The two wheels of a sack truck turn on this fixed piece, each on two ball bearings of 20.1 mm bore, made to slide on plain 20 mm stock. From its middle, the frame holds it at 146 mm each side, the wheel's inner stop stands at 188.5 mm, the tyre's centre is at 235 mm and its outer face at 275 mm; the bearings' inner rings span 60 mm and need 0.5 to 2 mm of end play, with a 3 mm washer outside them. Each wheel loads it with 750 N, or 1,180 N at a kerb, and must come off with pliers; 20,000 a year, for outdoor use. A foot bar welded along the middle adds up to 800 N when the truck is tipped. The frame is powder coated after this piece is welded in.

A tube puts the metal where bending needs it. Drawn S355, 20 x 3 mm, has a section modulus of 597 mm³. With 89 mm from the tyre's centre to the frame, 750 N gives 112 MPa and the kerb 176 MPa. A foot's 800 N at the middle adds 400 N at each wheel, 235 mm away: with the 750 N that makes 269 MPa at most, below the yield point of 355 MPa. A solid bar would weigh 0.6 kg more.

The drawn surface fits the bearings as it is, so nothing is turned. It must stay bare there: some 0.07 mm of powder coat would make it 20.14 mm, too thick for the bearings. Both ends are therefore capped from the wheel stops outwards, 73.5 mm, while the frame is coated, and greased against rust before the wheels go on. The piece is cut to 524 mm, with 0.5 mm chamfers to lead the bearings on. It ends 13 mm inside the tyre's outer face.

A 4 mm cross hole, 254.5 mm from the middle, takes a split pin that pliers can draw. The washer's inner face then stands at 249.5 mm, 61 mm from the stop, so the 60 mm of rings have 1 mm of end play. The pin's slack in its hole adds up to 0.3 mm.

The model, in CadQuery:

```python
"""Axle."""

import cadquery as cq

AXLE_D = 20
AXLE_WALL = 3
AXLE_HALF = 262
AXLE_CHAMFER = 0.5
WHEEL_X = 235
HUB_L = 55
HUB_IN = 43.5
BEARING_LIP_T = 1.5
RING_PROUD = 1
END_PLAY = 0.5  # at each end of the hub
AXLE_WASHER_T = 3
PIN_HOLE = 4
BEARING_OUT = BEARING_LIP_T + RING_PROUD
SHOULDER_X = WHEEL_X - HUB_IN - BEARING_OUT - END_PLAY
WASHER_X = SHOULDER_X + HUB_L + 2 * (BEARING_OUT + END_PLAY)
PIN_X = WASHER_X + AXLE_WASHER_T + PIN_HOLE / 2

pin_holes = (
    cq.Workplane("XY")
    .pushPoints([(-PIN_X, 0), (PIN_X, 0)])
    .circle(PIN_HOLE / 2)
    .extrude(AXLE_D, both=True)
)

result = (
    cq.Workplane("YZ")
    .circle(AXLE_D / 2)
    .extrude(AXLE_HALF, both=True)
    .edges("%CIRCLE")
    .chamfer(AXLE_CHAMFER)
    .faces(">X")
    .workplane()
    .hole(AXLE_D - 2 * AXLE_WALL)
    .cut(pin_holes)
)
```
